Two joints of a robot arm have cycloidal gearboxes, and one shaft should suit both. It swings two discs in opposite directions and is driven by a pulley. Measure along the shaft from the plane between the discs.

- Disc bearings have 15 mm bores and start 1 mm each side of that plane. They are 5 mm wide in one joint (inner ring 17.9 mm outside) and 7 mm in the other. Eccentricity 1.25 mm, half a turn apart.
- Support bearings 698 (8 × 19 × 6, inner ring 11.5 mm outside) lie from +9.8 to +15.8 and from −14.5 to −20.5. Clamped housings fix their distance, and the shaft must not be squeezed between them.
- Nothing may pass +16.3.
- The pulley, 13 mm thick, sits between −33.5 and −47 and needs a positive drive.
- Worst torque 2.8 N m at 50 rpm, with 1.1 kN on each eccentric. Greased.
- 100 a year.

Torque at the pulley picks the material. A square of 6 mm across flats sees 2800 / (0.208 × 6³) = 62 MPa in shear. That would break a printed shaft, while C45 carries it easily.

Everything is turned from one bar. The journals are cut on the axis, and each eccentric in jaws bored 1.25 mm off centre. The square is milled last, 15.5 mm long, so it covers the pulley in both joints.

The eccentrics are 15.01 mm for a light press and reach 8 mm from the middle plane, enough for the 7 mm bearing behind its 1 mm collar. The collars are 17.5 mm, just inside the smaller bearing's inner ring of 17.9.

Steps of 11 mm back up the 698 bearings. They stop 0.25 mm short of each, so the clamped housings can't load the balls. A disc bearing still passes over the step: 5.5 + 1.25 = 6.75 mm, against its 7.5 mm bore radius.

The shaft is 64 mm long and ends flush with the bearing at +15.8.

The part in OpenSCAD (millimetres):

```openscad
// Camshaft.

$fn = 96;

LEAD_IN = 0.5;
BEARING_WIDTH = 6;  // 698
ECCENTRIC = 1.25;
CAMSHAFT = [8, 64];  // journals and length
CAMSHAFT_STEP = 11;  // their shoulders
CAMSHAFT_SQUARE = [6, 15.5];  // across flats and length
CAM = [15.01, 8];  // diameter, and reach from the plane between the discs
CAM_COLLAR = [17.5, 1];
// where the camshaft's bearings begin
JOURNAL_NEAR = 9.8;
JOURNAL_FAR = 14.5;
CAMSHAFT_PLAY = 0.25;  // each shoulder stands so far off its bearing, so that the clamped housings can't load the balls
eps = 0.01;

CAMSHAFT_NEAR = JOURNAL_NEAR + BEARING_WIDTH;
CAMSHAFT_FAR = CAMSHAFT_NEAR - CAMSHAFT[1];

// A boss with a lead-in at its end.
module spigot(d, h, lead = LEAD_IN) {
    rotate_extrude()
        polygon([[0, 0], [d / 2, 0], [d / 2, h - lead], [d / 2 - lead, h], [0, h]]);
}

// One eccentric with its collar, shoulder and journal.
module half_shaft(journal, end) {
    translate([0, ECCENTRIC, 0]) {
        cylinder(d = CAM_COLLAR[0], h = CAM_COLLAR[1]);
        spigot(CAM[0], CAM[1]);
    }
    cylinder(d = CAMSHAFT_STEP, h = journal - CAMSHAFT_PLAY);
    spigot(CAMSHAFT[0], end);
}

// Two eccentrics, half a turn apart, are turned on it, and a square takes the pulley.
module camshaft() {
    flats = CAMSHAFT_SQUARE[0];
    length = CAMSHAFT_SQUARE[1];
    difference() {
        union() {
            half_shaft(JOURNAL_NEAR, CAMSHAFT_NEAR);
            rotate([180, 0, 0])
                half_shaft(JOURNAL_FAR, -CAMSHAFT_FAR);
        }
        for (a = [0 : 90 : 270])
            rotate([0, 0, a])
                translate([flats / 2, -flats, CAMSHAFT_FAR - eps])
                    cube([flats, 2 * flats, length + eps]);
    }
}

camshaft();
```
